An inflatable float tapers at its stern, and its skin there is four panels round the axis. You have the side panel; the two sides are alike, and we need 160 a year.

Zero is the end of the float's straight body, a tube of 113.5 mm inner radius. Aft of it the finished outside radius is 110.5 mm at 52, 99.5 at 112, 80.5 at 172 and 51 at 232 mm. A cap covers the tip from 234 mm aft; its inside radius is 37.5 mm at 252 mm.

The top and bottom panels go on after yours, outside it. Each reaches 10 mm past the 45° line that divides it from yours.

The float is tested at 0.15 bar. Every seam that holds air must lap by 20 mm. It meets sun, mud and frost. There is no money for moulds; seams are glued by hand.

Without a mould the panel has to start flat. I cut it by knife from PVC-coated polyester and lay it on a simple former for gluing; air pressure rounds it. A quarter of the circle is narrow enough for the cloth to follow the taper, with an estimated 3 % stretch along its threads, still to be tested.

The laps set the outline. Each long edge runs 10 mm past its 45° line, which with the neighbour's 10 mm makes 20 mm. The front edge goes 20 mm into the body tube. The rear edge reaches 252 mm, 18 mm under the cap; on that steep slope this is about 22 mm of cloth.

Both long edges step down by one layer, so the outer panels lie over them. Real cloth slopes down over a few millimetres and leaves a groove 1.5 mm deep beside each outer panel's edge. Under the body tube and under the cap that groove would let the air out, so it is filled there with 2 mm welding cord of soft PVC. The cord is melted in with hot air and rolled flush, after the outer panels are glued and before the tube and the cap go on. Its section of 3.1 mm² fills a groove up to 4 mm wide (1.5 x 4 / 2 = 3 mm²). It runs over the full 20 mm and 22 mm of cloth, which takes 2 x (20 + 22) = 84 mm of cord for the panel's two edges. The step is drawn square, as it is once filled. Between tube and cap the groove stays open: it lies outside the 20 mm lap and loses no air.

At test pressure the skin pulls 0.015 x 115 = 1.7 N/mm, only 0.09 MPa over a 20 mm lap.

The part in CadQuery (millimetres):

```python
"""Stern inner gore: the side panel, drawn inflated. Y points aft from the float's middle, so the brief's zero is at y = 378; the float's axis is at z = 117."""

import functools
import math
import cadquery as cq

HULL_R = 115
AXIS_Z = 117
FABRIC = 1.5
BODY_Y = 378  # the float is a plain cylinder this far to each side of the middle
STERN_ROWS = [(430, 112), (490, 101), (550, 82), (610, 53), (640, 31), (650, 19)]  # y, radius
HULL_ROWS = [(-BODY_Y, HULL_R), (BODY_Y, HULL_R), *STERN_ROWS]
STERN_CAP_Y, SEAM_LAP = 612, 20  # every seam that holds air is lapped so far at least
GORE_STEP = 1  # drawn square, as the step is where soft PVC fills the groove: under the body tube and the cap


def sin(degrees):
    return math.sin(math.radians(degrees))


def cos(degrees):
    return math.cos(math.radians(degrees))


def hull_radius(y):
    """Radius at y, on a curve that passes through the rows without overshoot."""
    rates = [(b[1] - a[1]) / (b[0] - a[0]) for a, b in zip(HULL_ROWS, HULL_ROWS[1:])]
    slopes = [rates[0], *(2 * p * q / (p + q) if p * q > 0 else 0 for p, q in zip(rates, rates[1:])), rates[-1]]
    k = max(0, min(sum(row[0] <= y for row in HULL_ROWS) - 1, len(rates) - 1))
    (y0, a), (y1, b) = HULL_ROWS[k], HULL_ROWS[k + 1]
    p, q = slopes[k], slopes[k + 1]
    h = y1 - y0
    t = (y - y0) / h
    return (1 + 2 * t) * (1 - t) ** 2 * a + t * (1 - t) ** 2 * h * p + t * t * (3 - 2 * t) * b + t * t * (t - 1) * h * q


@functools.cache
def hull(layers):
    """The inflated stern, so many layers of fabric outside the body's face. The loft closes on the side away from the panel."""
    tip, root, count, offset = HULL_ROWS[-1][0], BODY_Y - 50, 28, layers * FABRIC
    sections = []
    for k in range(count + 1):
        y = tip + (root - tip) * (0.1 * k / count + 0.9 * (1 - cos(90 * k / count)))
        slope = math.degrees(math.atan(hull_radius(y + 0.5) - hull_radius(y - 0.5)))
        plane = cq.Plane((0, y + offset * (-sin(slope) if k else 1), AXIS_Z), (-1, 0, 0), (0, 1, 0))
        radius = hull_radius(y) + offset * (cos(slope) if k else 0.5)
        sections.append(cq.Workplane(plane).circle(radius).val())
    return cq.Workplane(obj=cq.Solid.makeLoft(sections))


STERN_YS = (-SEAM_LAP, STERN_CAP_Y - BODY_Y + SEAM_LAP - 2)
STERN_TOP, STERN_BOTTOM, STERN_SIDE = (
    cq.Location((0, BODY_Y, AXIS_Z), (0, 1, 0), turn - 45) * cq.Location((-SEAM_LAP / 2, 0, -SEAM_LAP / 2))
    for turn in (0, 180, 90)
)


def beyond(corner, ys=(-600, 600), grow=0):
    plane = cq.Plane(corner * cq.Location((-grow, ys[0], -grow)))
    return cq.Workplane(plane).box(3 * HULL_R, ys[1] - ys[0], 3 * HULL_R, centered=False)


# What the gore lies on: it steps down by one layer where it passes under a neighbour.
gore_inside = (
    hull(-2)
    .cut(beyond(STERN_TOP, grow=GORE_STEP))
    .cut(beyond(STERN_BOTTOM, grow=GORE_STEP))
    .union(hull(-3))
)

panel = (
    hull(-1)
    .cut(beyond(STERN_TOP))
    .cut(beyond(STERN_BOTTOM))
    .union(hull(-2))
    .intersect(beyond(STERN_SIDE, STERN_YS))
    .cut(gore_inside)
)

result = panel
```
